This is the outermost layer of a laboratory instrument's front panel. People press keys through it, read displays through it and wipe it with water or 70% ethanol. All places are in mm from the panel's middle.

- It is bonded to a flat layer on a panel of 293 × 114, corner radius 3.
- That layer is open under five keys, 27 × 12.5, at y -37, x -50.5 to 69.5, step 30. The face must bend in by 0.25 there, at 2 to 5 N, and spring back.
- Two red displays and six lamp legends lie behind it, in the band y 16 to 42.
- Eight sockets, neck 12, flange 14.5, pass through at x -114.5 and -95.5, y -31 to 32.6, step 21.2.
- A snap-in switch at (114, -30) measures 21.7 × 29.8 over its catches, rim 25 × 31. It grips 3 at most, and the layers below already take 2.55.
- Buffer may run down the face.
- 400 a year.

Buffer decides the shape: the foil runs unbroken over keys, displays and lamps. Only the sockets and the switch pass through, and their flanges and rim cover the cut edges.

It is clear PET, which stands up to water and ethanol, lets the displays show and springs back after bending. It is cut from sheet to 292.6 × 113.6 mm, 0.2 mm inside the panel's edge, so the edge does not catch and peel.

The switch leaves 0.45 mm for this layer. I take 0.175 mm with adhesive, because the foil also has to bend at a finger's force. I estimate 2.4 N in the middle of a key and 3.4 N towards its end, still to be tested.

Socket holes are 12.2 mm. The switch opening is 22.4 × 29.9 mm, just enough to pass the catches, and the 31 mm rim still overlaps it by 0.55 mm at each end.

The part in OpenSCAD (millimetres):

```openscad
// Overlay.

$fn = 96;

WIDTH = 300;
HEIGHT = 120;
WALL = 3;
BEND_R = 3;
PLATE_PLAY = 0.5;
PLATE_W = WIDTH - 2 * (WALL + PLATE_PLAY);
PLATE_H = HEIGHT - 2 * WALL;
PLATE_R = BEND_R;
OVERLAY_T = 0.175;
FILM_INSET = 0.2;
FILM = [PLATE_W - 2 * FILM_INSET, PLATE_H - 2 * FILM_INSET];
SOCKET_X = -105;
SOCKET_Y = -31;
SOCKET_PAIR = 19.05;
SOCKET_PITCH = 21.2;
SOCKET_FILM_HOLE = 12.2;
RED_SOCKETS = [for (row = [0:3]) [SOCKET_X - SOCKET_PAIR / 2, SOCKET_Y + row * SOCKET_PITCH]];
BLACK_SOCKETS = [for (row = [0:3]) [SOCKET_X + SOCKET_PAIR / 2, SOCKET_Y + row * SOCKET_PITCH]];
ROCKER_AT = [114, -30];
ROCKER_FILM_CUT = [22.4, 29.9];

// The foil's outline, with its openings for the sockets and the switch.
module film_outline() {
    difference() {
        offset(r = PLATE_R)
            square([FILM[0] - 2 * PLATE_R, FILM[1] - 2 * PLATE_R], center = true);
        for (at = concat(RED_SOCKETS, BLACK_SOCKETS))
            translate(at) circle(d = SOCKET_FILM_HOLE);
        translate(ROCKER_AT) square(ROCKER_FILM_CUT, center = true);
    }
}

// clear, without the print on its back
module overlay() {
    linear_extrude(OVERLAY_T) film_outline();
}

overlay();
```
